Two spacers, 400 a year in all, hold the frame of a wafer lift 27 mm below its chamber plate, which reaches 100 °C, so that a key can get at the chamber bolts between them. Along each spacer's centreline, from the front edge of the frame's top plate, that plate has M4 threads at 11.5 and 85.5 mm, and M4 screws come up through it at 44.7 and 96.3 mm into the chamber plate, which covers the length from 17 to 106 mm; both plates have a socket for a 4 mm pin at 65 mm, and these must line up to put the chamber plate on the lift axis. The gap must be true within 0.02 mm, and the worst pull on one spacer is 109 N: half the 5.9 kg lift, and 80 N from a hand pushing at the lift's head.

Height and alignment matter here, and strength hardly does: 109 N over the 1,127 mm² left between the holes is 0.1 MPa. So each riser is a plain bar of 6061-T6, 12 x 106 x 27 mm, milled with its two seats parallel.

The width follows from the screw heads. The two screws down into the top plate sit in 8 mm recesses, which leave 2 mm of wall on each side. The recesses are 4.5 mm deep for 4 mm heads, because the chamber plate lies over the rear one. The two screws that come up from below pass through plain 4.5 mm holes.

One hole, reamed right through at 3.98 mm, takes a pressed pin from each end. Two separate holes could be out of line with each other; a single one puts both pins on the same axis. Each 12 mm pin goes 7.5 mm in, so the two fill 15 of the 27 mm and don't meet.

CAD program (FreeCAD, mm):

```python
"""Riser: x = 0 is its centreline, y = -100 the front edge of the frame's top plate, and z = 0 that plate's upper face."""

import FreeCAD as App
import Part
from FreeCAD import Vector

FRAME_D = 100
DOWEL_D = 4
DOWEL_SEAT_D = DOWEL_D - 0.02  # a press fit in aluminium
RISER_W, RISER_H, RISER_LEAD_IN = 12, 27, 0.6
RISER_SCREWS_Y, CHAMBER_SCREWS_Y = (-88.5, -14.5), (-55.3, -3.7)
RISER_DOWEL_Y = -35  # two pins in line in each riser put the chamber plate's boss on the lift axis
CHAMBER_FRONT = -83
CHAMBER_D = 89
CLEAR = {3: 3.4, 4: 4.5}
RECESS_D = 8
RECESS_DEPTH = 4.5


def bore(places, d, depth):
    """Through or flat-bottomed holes."""
    return [Part.makeCylinder(d / 2, depth, p - Vector(0, 0, depth)) for p in places]


def counterbore(places, through):
    """Holes for sunk M4 cap screws."""
    return bore(places, CLEAR[4], through) + bore(places, RECESS_D, RECESS_DEPTH)


def lead_in(places, d, size):
    return [Part.makeCone(d / 2, d / 2 + size, size, p - Vector(0, 0, size)) for p in places]


riser = Part.makeBox(
    RISER_W, FRAME_D + CHAMBER_FRONT + CHAMBER_D, RISER_H, Vector(-RISER_W / 2, -FRAME_D, 0)
)
riser_screws = [Vector(0, y, RISER_H) for y in RISER_SCREWS_Y]
chamber_screws = [Vector(0, y, RISER_H) for y in CHAMBER_SCREWS_Y]
holes = counterbore(riser_screws, RISER_H)
holes += lead_in(riser_screws, RECESS_D, RISER_LEAD_IN)
holes += bore(chamber_screws, CLEAR[4], RISER_H)
holes += bore([Vector(0, RISER_DOWEL_Y, RISER_H)], DOWEL_SEAT_D, RISER_H)
for hole in holes:
    riser = riser.cut(hole)

result = riser.removeSplitter()
Part.show(result)
```
